People step on the robot's bumper, and this piece takes that load into the frame. A foot puts 800 N on the bar; assume it stands right over one stay.

Datum: the robot's centre on the ground, y toward the bumper. The frame's side wall is 2.5 mm steel with its outer face at x = 100. It has two 6.6 mm holes, at y = 316 and 346, z = 91. Allow 1.6 mm of packing between wall and stay, to take up the frame's weld distortion. Screws come from inside the wall.

The bumper bar is S355 steel, 6 mm thick, from z = 86 to 99. Where the stay meets it, its back face lies at y = 383 and slants back by 20 degrees toward the outside. The two are welded. Stay between z = 80 and 100.

Used outdoors, coated together with the bar; 240 pieces a year.

The stay is a short cantilever, so I set a flat bar on edge: 16 mm high, 6 thick, from z = 83 to 99. S355 matches the bar that it is welded to.

The worst section is at the outer screw hole, 41 mm behind the middle of the bumper bar. There 800 × 41 = 33 N·m acts on about 240 mm³, which leaves the hole out. That is 137 MPa, well under the 355 yield.

The screws come from inside, so the stay carries the threads: two M6 holes through its 6 mm, six turns each, 30 mm apart. With that spacing the outer screw takes 800 × 71 / 30 = 1.9 kN.

The front end is cut at 20 degrees to lie flat against the slanted bar for welding. The stay is about 77 mm long. Its section is symmetrical about the holes, so the same piece turned over fits all four corners.

Sawing, drilling and tapping are all it needs.

The part in OpenSCAD (millimetres):

```openscad
/* Bumper stay. Flat bar along z, mitred to the back of the bumper bar and welded to it.
The origin is the middle of its square end, at x = 104.6, y = 306, z = 91 on the robot; here z points to the bumper, x outward and y down. */

$fn = 96;
eps = 0.1;

LENGTH = 800;
WIDTH = 523;
NOSE_X = 92;
BUMPER_T = 6;
EDGE_T = 7;
BUMPER_CORNER = 332;
STAY_H = 16;
STAY_Y = 306;
STAY_BOLTS = [316, 346];
STAY_PACKING = 1.6;
TUB_X = 100;

// the bar's slanted front face, in the robot's x and y
BUMPER_SLANT = [[WIDTH / 2, BUMPER_CORNER], [NOSE_X + 4, LENGTH / 2 - EDGE_T]];
BUMPER_WAY = (BUMPER_SLANT[1] - BUMPER_SLANT[0]) / norm(BUMPER_SLANT[1] - BUMPER_SLANT[0]);
STAY_X = TUB_X + STAY_PACKING + BUMPER_T / 2;

// height of the bar's back face above the stay's square end, at x on the stay
function back_z(x) =
    BUMPER_SLANT[0].y - STAY_Y
    + ((x + STAY_X - BUMPER_SLANT[0].x) * BUMPER_WAY.y + BUMPER_T) / BUMPER_WAY.x;

module holes(d, points, depth) {
    for (p = points)
        translate([0, p.x, p.y])
            rotate([0, 90, 0])
                cylinder(d = d, h = depth, center = true);
}

module stay() {
    difference() {
        rotate([90, 0, 0])
            linear_extrude(height = STAY_H, center = true)
                polygon([
                    [-BUMPER_T / 2, 0],
                    [BUMPER_T / 2, 0],
                    [BUMPER_T / 2, back_z(BUMPER_T / 2)],
                    [-BUMPER_T / 2, back_z(-BUMPER_T / 2)]
                ]);
        holes(6, [for (y = STAY_BOLTS) [0, y - STAY_Y]], BUMPER_T + 2 * eps);
    }
}

stay();
```
